This is the upper half of a tube junction worn on the wrist. It clamps five tube couplers onto a base and is the face that the wearer sees.

- Origin: middle of the base's underside; x toward the fingers, z up. The base's rim is at z = 5.6, 27 x 55 mm with R3 corners.
- Coupler axes lie in the rim plane at y = 0, ±7.8 and ±15.6. Their flanges, 7.2 mm across and 1.4 thick, sit at x = 4.
- 6 mm tubes leave forward and fan out; 5 mm hose lines leave backward.
- The base has 1.8 mm pins, 2 mm high, at (−8.3, ±24.5), and holes for 2.2 x 6.5 mm screws (4.2 mm heads) at (−0.8, ±22.8), open down to z = 0.
- A 23 x 51 x 0.5 mm label with R1.5 corners must lie flush and hide the screws.
- Hose tugs reach 26 N. Nothing may stand above z = 13.
- Make 20,000 a year.

Ribs 1.2 mm thick close over the couplers from above, with 1.8 mm between them for the 1.4 mm flanges. A further rib presses the hose lines into 4.5 mm notches. Beyond x = 10, the tube notches widen to 6.8 mm so the 6 mm tubes can fan out.

Each screw head sits in a 4.5 mm well at z = 7.2, leaving 1.6 mm of plastic under it and 4.9 mm of thread in the base. A recess 23.4 x 51.4 mm and 0.5 mm deep takes the label over both wells. The top lies at z = 11.5.

ABS is moulded with 1.6 mm walls, 1.1 mm under the label. Parting at the rim lets the core form the notches and the cavity form the wells, without slides.

The part in CadQuery (millimetres):

```python
"""Wrist box cover."""

import math
import cadquery as cq

BARB_L = 6
WRIST_BOX_L, WRIST_BOX_W, WRIST_BOX_H, WRIST_BOX_WALL = 27, 55, 11.5, 1.6
TUBE_Z = 5.6
TUBE_PITCH = 7.8
FINGER_TUBE_D = 6
HOSE_D = 5
COUPLER_X = 4
COUPLER_T = 1.4
HOSE_CLAMP_X = -4.2
HOSE_PINCH = 0.5
HOSE_BEND_X = -6
FACE_T, FACE_RIM = 0.5, 2
BOX_SCREWS, BOX_SCREW_Z = [(-0.8, y) for y in (-22.8, 22.8)], 7.2  # under the label, which peels off


def post(x, y, root, tip, d, draft=0.6):
    """A boss, or the pin that cores one, from z = root to z = tip, where it measures d."""
    length = abs(tip - root)
    return cq.Solid.makeCone(d / 2 + length * math.tan(math.radians(draft)), d / 2, length, cq.Vector(x, y, root), cq.Vector(0, 0, tip - root))


def rib(x0, x1, y0, y1, root, tip, draft=0.6):
    """A drafted block from z = root to z = tip, where it has the given outline."""
    grow = abs(tip - root) * math.tan(math.radians(draft))
    return (
        cq.Workplane("XY", origin=((x0 + x1) / 2, (y0 + y1) / 2, root))
        .rect(x1 - x0 + 2 * grow, y1 - y0 + 2 * grow)
        .workplane(offset=tip - root)
        .rect(x1 - x0, y1 - y0)
        .loft(ruled=True)
    )


def slab(length, width, radius, root, tip, draft=1):
    """A round-cornered block that measures length x width at z = root and narrows toward z = tip."""
    outline = cq.Sketch().rect(length, width).vertices().fillet(radius)
    return cq.Workplane("XY", origin=(0, 0, root)).placeSketch(outline).extrude(tip - root, taper=draft)


def tube_notches():
    """They pass the finger tubes and the hose through walls and ribs."""
    steps = (
        (FINGER_TUBE_D + 0.3, COUPLER_X, WRIST_BOX_L),
        (FINGER_TUBE_D + 0.8, COUPLER_X + BARB_L, WRIST_BOX_L),
        (HOSE_D + 0.1, COUPLER_X, 0),
        (HOSE_D - HOSE_PINCH, 0, HOSE_BEND_X),
        (HOSE_D + 0.3, HOSE_BEND_X, -WRIST_BOX_L),
    )
    return [
        cq.Workplane("YZ", origin=(x0, 0, TUBE_Z)).rarray(TUBE_PITCH, 1, 5, 1).circle(d / 2).extrude(x1 - x0)
        for d, x0, x1 in steps
    ]


def wrist_shell(outside):
    """Half of the wrist box, from the plane of the tubes to z = outside; its ribs trap the couplers' flanges and pinch the hose."""
    inside = outside - WRIST_BOX_WALL
    shell = (
        slab(WRIST_BOX_L, WRIST_BOX_W, 3, TUBE_Z, outside)
        .faces(">Z")
        .edges()
        .fillet(1)
        .cut(slab(WRIST_BOX_L - 2 * WRIST_BOX_WALL, WRIST_BOX_W - 2 * WRIST_BOX_WALL, 1.4, TUBE_Z, inside))
    )
    for x in (*(COUPLER_X + side * (COUPLER_T / 2 + 0.8) for side in (-1, 1)), HOSE_CLAMP_X):
        shell = shell.union(rib(x - 0.6, x + 0.6, 1 - WRIST_BOX_W / 2, WRIST_BOX_W / 2 - 1, inside, TUBE_Z))
    for notches in tube_notches():
        shell = shell.cut(notches)
    return shell


WRIST_PINS = [(-8.3, s * (WRIST_BOX_W / 2 - 3)) for s in (-1, 1)]

cover = wrist_shell(WRIST_BOX_H)
for x, y in WRIST_PINS:
    cover = cover.union(post(x, y, WRIST_BOX_H - 1, TUBE_Z, 4.2))
    cover = cover.cut(post(x, y, TUBE_Z, TUBE_Z + 3, 2.2))
for x, y in BOX_SCREWS:
    cover = cover.union(post(x, y, WRIST_BOX_H - 1, TUBE_Z, 7))
    cover = cover.cut(post(x, y, WRIST_BOX_H, BOX_SCREW_Z, 4.5))
cover = cover.cut(
    cq.Workplane("XY", origin=(0, 0, TUBE_Z)).pushPoints(BOX_SCREWS).circle(2.6 / 2).extrude(BOX_SCREW_Z - TUBE_Z)
)
cover = cover.cut(
    slab(WRIST_BOX_L - 2 * FACE_RIM + 0.4, WRIST_BOX_W - 2 * FACE_RIM + 0.4, 1.7, WRIST_BOX_H, WRIST_BOX_H - FACE_T)
)

result = cover
```
